- Closes the bottom of a hospital cart's tubular leg and takes the castor.
- Leg: round stainless steel tube, 28 mm outside and 25 mm inside, cut square.
- Castor: bought, with an M12 stem 22 mm long. Its round head bears on whatever the stem is screwed into.
- Load: up to 1.1 kN through the castor, whose wheel stands 36 mm to one side of the stem, plus knocks at door sills.
- The cart is wiped with disinfectant every day, and its legs are in plain view.
- Worn castors are replaced on the ward with a spanner.
- 800 a year, four to a cart.

The tube's 1.5 mm wall cannot hold an M12 thread, so a solid plug goes in. It is turned from 304 bar, like the leg, so the two weld together and stand the same disinfectant.

A 4 mm collar matches the tube's 28 mm outside. The weld runs round that joint and can be polished flush, and the collar's face gives the castor's head a flat seat, which resists the pull of the offset wheel. The spigot above is 24.7 mm in diameter, 0.3 mm under the tube's bore, so it slips in and still sits straight for welding.

The whole plug is 24 mm long and threaded right through. That takes all 22 mm of the stem, almost two diameters of thread, where one would carry the load. Length does not keep a stainless steel thread from seizing, though, and this one is welded to the leg, so every castor's stem gets anti-seize paste before it is screwed in.

The model, in CadQuery:

```python
"""Leg plug."""

import cadquery as cq

TUBE_WALL = 1.5
LEG_D = 28
PLUG = (4, 24)
LEAD_IN = 0.5

plug = (
    cq.Workplane("XY")
    .circle(LEG_D / 2)
    .extrude(PLUG[0])
    .faces("|Z")
    .edges()
    .chamfer(LEAD_IN)
    .faces(">Z")
    .workplane()
    .circle((LEG_D - 2 * TUBE_WALL - 0.3) / 2)
    .extrude(PLUG[1] - PLUG[0])
    .faces(">Z")
    .edges()
    .chamfer(LEAD_IN)
    .faces(">Z")
    .workplane()
    .hole(12)  # M12 for the castor's stem
)

result = plug
```
